- Carry a hot video transmitter and a small radio receiver on a quadcopter's deck, under its cover.
- Datum: deck surface below the transmitter's centre; x sideways, y aft.
- Transmitter: 30.5 × 32.5 × 14.5 mm, 28 g, 9 W. It needs air on all sides and must come out without tools.
- Receiver: 17 × 11 mm, 1 g, to be taped down ahead of the transmitter in cool air.
- Deck: 2.5 mm thick; M2 screws from below on a 25.5 mm square; an air slot 8 × 24 mm at the datum.
- Camera plates stand 22 mm apart ahead of y = −18.
- Circuit boards begin at y = 21. The cover's walls are at least 19 mm from the centreline, and other parts pass 24 mm up. Both the cover and these parts are held by M3 screws.
- Load: 1.4 N in a 5 g turn.
- 150 a year.

Cooling decides the shape. The transmitter rests on four corner pads 6 mm above the deck, which touch under 2 cm² of its 10 cm² underside. Channels 18 mm wide run between them both ways, and the floor is open above the deck's slot. The case temperature still needs a flight test.

Four corners, 4 mm high, locate the unit. Two latches hold it down, each 9 mm wide and 1.8 mm thick, with a barb that overlaps the case by 0.7 mm. Over 16.75 mm of free length the strain is 1.5 × 1.8 × 0.7 / 16.75² = 0.7 %, which sintered PA12 takes repeatedly. The barbs sit 0.25 mm above the case so that they snap home. Fingernails free the latches, but the unit must rise 4 mm to clear the corners and has only 24 − 20.5 = 3.5 mm below the parts overhead. The cover and these parts must be unscrewed first, so only the holder itself needs no tools, and the need for the transmitter to come out without them is missed. No change to the holder alone can meet it: the cover and the parts overhead must get fasteners that are undone by hand and stay tight in flight.

M2 nuts slide into side pockets, because threads in nylon this small would strip.

The receiver's tongue is 1.4 mm thick and 18 mm wide, and passes between the camera plates.

CAD program (build123d, mm):

```python
"""Video holder. Two rails with four pads, four corners and two latches hold the video unit clear in the air; a tongue carries the receiver."""

from build123d import *

M2_CLEAR = 2.2
PLAY = 0.4  # across a printed seat or sleeve
VIDEO_Y, VIDEO_SIZE, VIDEO_PITCH = -75, (30.5, 32.5, 14.5), 25.5
HOLDER_WALL, HOLDER_FLOOR, RAIL_H, CORNER_H = 1.4, 6, 4, 4
TUNNEL_W, CROSS_TUNNEL_W = 18, 18  # the air under the video unit passes between its four pads
LATCH_W, LATCH_T, BARB, LATCH_RAMP = 9, 1.8, 0.7, 2.5
LATCH_ROOM = 0.25  # between the video unit and the barbs, so that they spring in over it
RECEIVER_Y, RECEIVER_SIZE = -100.5, (17, 11)  # ahead of the video unit, in the cool air
M2_NUT_AF, M2_NUT_H, M2_NUT_Z = 4.1, 1.6, 2
UP = (Align.CENTER, Align.CENTER, Align.MIN)
SIDES = (1, -1)


def outline(corners):
    """A face through corners (u, v) or (u, v, radius)."""
    points = [c[:2] for c in corners]
    if sum(a[0] * b[1] - a[1] * b[0] for a, b in zip(points, points[1:] + points[:1])) < 0:
        points.reverse()
    with BuildSketch(mode=Mode.PRIVATE) as shape:
        Polygon(*points, align=None)
        for corner in corners:
            if len(corner) == 3:
                fillet(shape.vertices().sort_by_distance((*corner[:2], 0))[0], corner[2])
    return shape.sketch


def symmetric(corners):
    return corners + [(-c[0], *c[1:]) for c in reversed(corners)]


def both(points):
    return [(side * p[0], *p[1:]) for p in points for side in SIDES]


def square(y, pitch):
    return both([(pitch / 2, y - pitch / 2), (pitch / 2, y + pitch / 2)])


def holes(places, diameter):
    with BuildSketch(mode=Mode.PRIVATE) as pattern:
        with Locations(*places):
            Circle(diameter / 2)
    return pattern.sketch


width, length, top = VIDEO_SIZE[0] + PLAY, VIDEO_SIZE[1] + PLAY, HOLDER_FLOOR + VIDEO_SIZE[2] + LATCH_ROOM
side_x, barb_x = width / 2, VIDEO_SIZE[0] / 2 - BARB
tongue_x, tongue_y = RECEIVER_SIZE[0] / 2 + 0.5, RECEIVER_Y - VIDEO_Y - RECEIVER_SIZE[1] / 2 - 0.5
with BuildPart() as holder:
    with BuildSketch():
        RectangleRounded(width + 2 * LATCH_T, length + 2 * HOLDER_WALL, 1.5)
    extrude(amount=HOLDER_FLOOR + CORNER_H)
    with BuildSketch(Plane.XY.offset(HOLDER_FLOOR)):
        RectangleRounded(width, length, 1.5)
    extrude(amount=CORNER_H, mode=Mode.SUBTRACT)
    chamfer(holder.faces().sort_by(Axis.Z)[-1].inner_wires()[0].edges(), 0.5)
    with Locations((0, 0, HOLDER_WALL)):  # air passes lengthwise
        Box(TUNNEL_W, 2 * length, top, align=UP, mode=Mode.SUBTRACT)
    with Locations((0, 0, RAIL_H)):  # and across
        Box(2 * width, CROSS_TUNNEL_W, top, align=UP, mode=Mode.SUBTRACT)
    with BuildSketch():
        add(outline(symmetric([(tongue_x, tongue_y, 1.5), (tongue_x, -length / 2)])))
    extrude(amount=HOLDER_WALL)
    with BuildSketch():  # and up through the deck
        RectangleRounded(TUNNEL_W - 2, length - 6, 2)
        add(holes(square(0, VIDEO_PITCH), M2_CLEAR))
    extrude(amount=HOLDER_FLOOR, mode=Mode.SUBTRACT)
    with BuildSketch(Plane.XY.offset(M2_NUT_Z)):
        with Locations(*square(0, VIDEO_PITCH)):
            RegularPolygon(M2_NUT_AF / 2, 6, major_radius=False)
        with Locations(*both([(VIDEO_PITCH / 2 + 3, side * VIDEO_PITCH / 2) for side in SIDES])):  # the nuts slide in from the sides
            Rectangle(6, M2_NUT_AF)
    extrude(amount=M2_NUT_H + PLAY, mode=Mode.SUBTRACT)
    with BuildSketch(Plane.XZ):  # latches: their ramps let the unit in from above, a fingernail on each lets it out
        add(outline([(side_x, RAIL_H), (side_x + LATCH_T, RAIL_H), (side_x + LATCH_T, top + 0.5 + LATCH_RAMP), (side_x + 0.3, top + 0.5 + LATCH_RAMP),
                     (barb_x, top + 0.5), (barb_x, top), (side_x, top)]))
        mirror(about=Plane.YZ)
    extrude(amount=LATCH_W / 2, both=True)

result = holder.part
```
